The core of a thumb screw that clamps a folding drone arm to its hub. Datum: the underside of the plastic wing, z = 0, when clamped.

- Below the wing lies a disc spring, 8 × 4.2 × 0.4 mm. It must stay captive, and it goes on from the wing end before the wing is moulded.
- Then a nylon tongue, from −0.4 to −4.9, with a slot 5.1 mm wide that the screw must locate sideways. A soft washer sits in its lowest 1.6 mm and grips the thread.
- Then a deck with a 4.3 mm hole, and an M4 threaded block from −6.5 to −11.5.
- As delivered, with the arm down, the screw is driven home on the deck and must stop there.
- The wing passes on 0.4 N m and must not pull off under 500 N.
- Used wet, thousands of times. 6,000 a year.

Fingers turn it in the wet for years, so it is turned from 303 stainless bar. At 500 N the M4 thread sees 500 / 8.8 = 57 MPa.

A 5 mm pilot from 1.2 to 3.1 mm below the wing does three jobs. It locates the tongue in its slot, it stops the parked screw on the deck, and it keeps the spring on the 4 mm neck above it. Its lower end stays 0.2 mm clear of the soft washer.

The shank ends at −12 with a 0.6 mm chamfer, which puts 4.9 mm of full thread in the 5 mm block. A longer shank would only add turns.

Above the neck the stem drops to 3.8 mm, which leaves room for a knurl that still passes the spring's 4.2 mm bore. A 2 mm cross hole, 5 mm up, lets the wing's plastic key through.

The part in build123d (millimetres):

```python
"""Lock stud."""

from build123d import *

LEAD_IN = 0.3
LOCK_D = 4
LOCK_L = 12
LOCK_PARKED = 3.1  # the wing stands this far off the plate while the arm is down, screwed home on its pilot
PILOT_D, PILOT_NECK = 5, 1.2  # the pilot locates the tongue sideways, and keeps the disc spring on the neck above it
LOCK_KNURL_L = 8
LOCK_TIP = 0.6
LOCK_STEM_D, LOCK_STEM_UP = 3.8, 2  # turned down, so that the disc spring passes over the crests of its diamond knurl (DIN 82 RGE 0.5)
LOCK_KEY_D, LOCK_KEY_UP = 2, 5  # the wing's plastic keys through this cross hole


def outline(corners, plane=Plane.XY, radius=0):
    """A polygon of (x, y) or (x, y, radius) corners."""
    if sum(a[0] * b[1] - a[1] * b[0] for a, b in zip(corners, corners[1:] + corners[:1])) < 0:
        corners = corners[::-1]
    with BuildSketch(plane) as shape:
        Polygon(*[c[:2] for c in corners], align=None)
        for x, y, *own in corners:
            if r := own[0] if own else radius:
                fillet(shape.vertices().sort_by_distance((x, y, 0))[0], r)
    return shape.sketch


shank, pilot, stem = LOCK_D / 2, PILOT_D / 2, LOCK_STEM_D / 2
with BuildPart() as stud:
    revolve(outline([(0, -LOCK_L), (shank - LOCK_TIP, -LOCK_L), (shank, LOCK_TIP - LOCK_L), (shank, -LOCK_PARKED), (pilot - LEAD_IN / 2, -LOCK_PARKED), (pilot, LEAD_IN - LOCK_PARKED),
                     (pilot, -PILOT_NECK), (shank, -PILOT_NECK), (shank, LOCK_STEM_UP - LEAD_IN), (stem, LOCK_STEM_UP), (stem, LOCK_KNURL_L), (0, LOCK_KNURL_L)], Plane.XZ), Axis.Z)
    with Locations(Plane((0, 0, LOCK_KEY_UP), z_dir=(1, 0, 0))):
        Hole(LOCK_KEY_D / 2)

result = stud.part
```
